A robot vacuum's right drive wheel hangs on a sprung swing arm. This part houses the arm and ties it to the chassis. x runs outward from the robot's middle, y forward from the raised axle, z up from the floor (mm).

- Tyre: 68 across, x 105 to 121, axle at z 34.
- Arm: swings down 26° on a 4 mm cross pin at y 56, z 19, with 59.1 between head and clip, the head's seat at x 139.
- Motor on the arm: 27.7 across, at y 48, z 44 with the wheel raised, reaching in to x 83.8. Its lead leaves upward.
- Arm's fins, x 122 to 123.8: one tops out at y 0, z 58.4 and must stop there. The other rises past z 69, its back at y 56, z 60.4; stop it at full drop, where it presses a microswitch (two holes, 6.5 apart).
- Spring: from the arm's eye at x 135, y 57.6, z 67.3, rearward; 90.3 between its hooks at 9.9 N. A 2.6 screw with a washer keeps the rear hook on its post.
- Chassis: floor at z 12.5; screw bosses to z 21 at (75.5, 46), (120, -43), (143.5, -24).
- Shell above: z 71.5.
- Exhaust duct, z 29.5 to 58.4: lies inward of x 101 and behind y 21, then turns outward behind y -39.
- Wall sensor's lead, 1.2 thick: runs over the roof at x 128.
- Up to 32 N at the tyre; dust; 100,000 a year.

The arm needs a bearing at each end of its pin, two stops and a spring anchor, all in true relation. One moulded box gives them together. PC-ABS is tough enough for knocks, and the box opens downward, so it leaves the tool straight. Only the pivot holes need slides.

Most walls are 2 mm. The roof lies at z 60.4, so its underside stops the first fin at 58.4. A slot lets the second fin through, and the slot's rear end at y 37.9 stops the drop, with the switch just behind it.

The tyre stands higher than the roof, so a hump rises to 71.2 over it and leaves 1.7 mm round the tread. As the arm drops, the tyre swings 2 mm to the rear. I thin the rear wall to 1.1 mm there, which keeps 1.4 mm free.

The spring's post is 5.4 mm thick. 9.9 N at 6.9 mm above the roof gives under 5 MPa, low enough for a load that never goes away.

The part in CadQuery (millimetres):

```python
"""Right wheel cover. Drawn in place. One of the arm's fins and its spring eye rise through slots in the roof, which carries the spring and the drop switch."""

import math
import cadquery as cq

SKIN = 2.5  # walls of the housing
WALL = 2
DRAFT = 0.6
PILOT_D = 2.05
CLEAR_D = 2.9
BOSS_D = 5.4
PIVOT_D = 4
BELLY = 10
FLOOR = BELLY + SKIN
SWITCH_PITCH = 6.5
SWITCH_PRESSED = 5.3
SWITCH_TIP = 4.6
SWITCH_PEG_D, SWITCH_BOSS_D, SWITCH_PILOT_D, SWITCH_PILOT_L = 1.9, 3.6, 1.25, 5  # a peg locates it, a thread-forming screw 1.6 holds it
WHEEL_R = 34
WHEEL_W = 16
WHEEL_X = 105
AXLE = (0, WHEEL_R)
ARM_PIVOT = (56, 19)
ARM_DROP = 26
ARM_X = 122
ARM_FLOOR = 1.8
ARM_T = 14
ARM_FIN, SPRING_EYE = (56, 60.4), (57.6, 67.3)  # the stop fin's back, the spring's eye
COVER_X, COVER_Y = (80, 101.5, 139), (-38.5, 21.5, 65)
COVER_ROOF, COVER_HUMP, COVER_CORNER, TYRE_GAP = 60.4, 71.2, 4, 1.7
TYRE_WALL, TYRE_SIDE_GAP = 1.1, 0.9  # what is left of the cover's rear wall behind the tyre, and the room at the tyre's flanks
COVER_EARS, COVER_EAR_Z = [(75.5, 46), (120, -43), (143.5, -24)], 21
SPRING_X, SPRING_POST_Y, LEAD_X = 135, -31, 128


def block(x0, x1, y0, y1, z0, z1, r=0, draft=DRAFT):
    """A drafted block with corner radius r, which has the given outline at z0."""
    plan = cq.Sketch().rect(x1 - x0, y1 - y0)
    if r:
        plan = plan.vertices().fillet(r).reset()
    return (
        cq.Workplane("XY", origin=((x0 + x1) / 2, (y0 + y1) / 2, z0))
        .placeSketch(plan)
        .extrude(z1 - z0, taper=draft)
    )


def peg(centre, d, z0, z1, draft=DRAFT):
    """A drafted round post or hole, d across at z0."""
    height = abs(z1 - z0)
    return cq.Workplane(
        obj=cq.Solid.makeCone(
            d / 2,
            d / 2 - lean(height, draft),
            height,
            pnt=cq.Vector(*centre, z0),
            dir=cq.Vector(0, 0, math.copysign(1, z1 - z0)),
        )
    )


def lean(depth, draft=DRAFT):
    return depth * math.tan(math.radians(draft))


def towards(a, b):
    return math.degrees(math.atan2(b[1] - a[1], b[0] - a[0]))


def polar(r, angle, centre=(0, 0)):
    return centre[0] + r * math.cos(math.radians(angle)), centre[1] + r * math.sin(math.radians(angle))


def swung(point, pivot, angle):
    return polar(math.dist(point, pivot), towards(pivot, point) + angle, pivot)


FIN_DROPPED_Y = swung(ARM_FIN, ARM_PIVOT, ARM_DROP)[0]
DROP_SWITCH = (ARM_X + ARM_FLOOR / 2 - SWITCH_TIP, FIN_DROPPED_Y - SWITCH_PRESSED, COVER_ROOF)


def cover_body(inset):
    (x0, x1, x2), (y0, y1, y2) = COVER_X, COVER_Y
    roof = COVER_ROOF - inset
    plan = (
        cq.Sketch()
        .rect(x2 - x1 - 2 * inset, y2 - y0 - 2 * inset)
        .vertices(">X")
        .fillet(6 - inset)
        .reset()
        .vertices("<X and <Y")
        .fillet(COVER_CORNER - inset)  # the exhaust duct passes here
        .reset()
    )
    return (
        cq.Workplane("XY", origin=((x1 + x2) / 2, (y0 + y2) / 2, FLOOR))
        .placeSketch(plan)
        .extrude(roof - FLOOR, taper=0.52)
        .union(block(x0 + inset, x2 - inset - 10, y1 + inset, y2 - inset, FLOOR, roof, draft=0.52))
        .union(block(x1 + inset, ARM_X + 2.6 - inset, -28 + inset, 26 - inset, FLOOR, COVER_HUMP - inset, draft=0.52))
    )


cover = cover_body(0)
for ear in COVER_EARS:
    cover = cover.union(peg(ear, 10.2, FLOOR, COVER_EAR_Z + WALL))

# backs the wall over the tyre
cover = cover.union(
    cq.Workplane("YZ", origin=(COVER_X[1] + 1, 0, 0))
    .polyline([(25, COVER_ROOF), (27.4, COVER_ROOF), (25, COVER_ROOF + 2.2)])
    .close()
    .extrude(ARM_X + 1.6 - (COVER_X[1] + 1))
)
cover = cover.cut(cover_body(WALL))

# Room for the tyre, and behind it, as it swings to the rear when its arm drops
tyre_x0, tyre_x1 = WHEEL_X - TYRE_SIDE_GAP, WHEEL_X + WHEEL_W + TYRE_SIDE_GAP
tyre_y = COVER_Y[0] + TYRE_WALL
cover = cover.cut(
    cq.Workplane("YZ", origin=(tyre_x0, 0, 0))
    .center(*AXLE)
    .circle(WHEEL_R + TYRE_GAP)
    .extrude(tyre_x1 - tyre_x0)
)
cover = cover.cut(block(tyre_x0, tyre_x1, tyre_y, tyre_y + 8, FLOOR, WHEEL_R, 2, 0.52))

for ear in COVER_EARS:
    cover = cover.cut(peg(ear, 6.2, FLOOR, COVER_EAR_Z))
cover = cover.cut(
    cq.Workplane("XY", origin=(0, 0, COVER_EAR_Z))
    .pushPoints(COVER_EARS)
    .circle(CLEAR_D / 2)
    .extrude(WALL)
)

roof = (COVER_ROOF - WALL, COVER_ROOF)
cover = (
    cover.cut(block(ARM_X - 0.6, ARM_X + ARM_FLOOR + 0.6, FIN_DROPPED_Y, 62.5, *roof, draft=0))
    .cut(block(SPRING_X - 3.5, ARM_X + ARM_T + 0.5, 22, 61, *roof, draft=0))
    .cut(block(COVER_X[0] + 2.6, COVER_X[0] + 11, 37, 55, *roof, 2, 0))  # the motor's lead leaves here
)

# The spring's post, with the cored hole for a thread-forming screw and its lead-in
tip, floor = SPRING_EYE[1] + 1.2, COVER_ROOF - 0.5
r = PILOT_D / 2
pilot = (
    cq.Workplane("XZ", origin=(SPRING_X, SPRING_POST_Y, 0))
    .polyline([(0, tip), (r + 0.3, tip), (r, tip - 0.3), (r - lean(tip - floor, 0.52), floor), (0, floor)])
    .close()
    .revolve(360, (0, 0), (0, 1))
)
cover = cover.union(peg((SPRING_X, SPRING_POST_Y), BOSS_D, tip, COVER_ROOF, -DRAFT)).cut(pilot)

x, y, z = DROP_SWITCH
screw = (x - SWITCH_PITCH / 2, y)
cover = (
    cover.union(peg((x + SWITCH_PITCH / 2, y), SWITCH_PEG_D, z, z + 3, 0.52))
    .union(peg(screw, SWITCH_BOSS_D, z - SWITCH_PILOT_L, z - 1, -DRAFT))
    .cut(peg(screw, SWITCH_PILOT_D, z, z - SWITCH_PILOT_L, 0.52))
)

for x in (LEAD_X - 1.4, LEAD_X + 1.4):  # a channel keeps the wall sensor's lead out of the slots
    cover = cover.union(block(x - 0.55, x + 0.55, 28, 48, COVER_ROOF, COVER_ROOF + 2, draft=2))

cover = cover.cut(
    cq.Workplane("YZ", origin=(COVER_X[0] - 1, 0, 0))
    .center(*ARM_PIVOT)
    .circle((PIVOT_D + 0.05) / 2)
    .extrude(COVER_X[2] - COVER_X[0] + 2)
)

result = cover
```
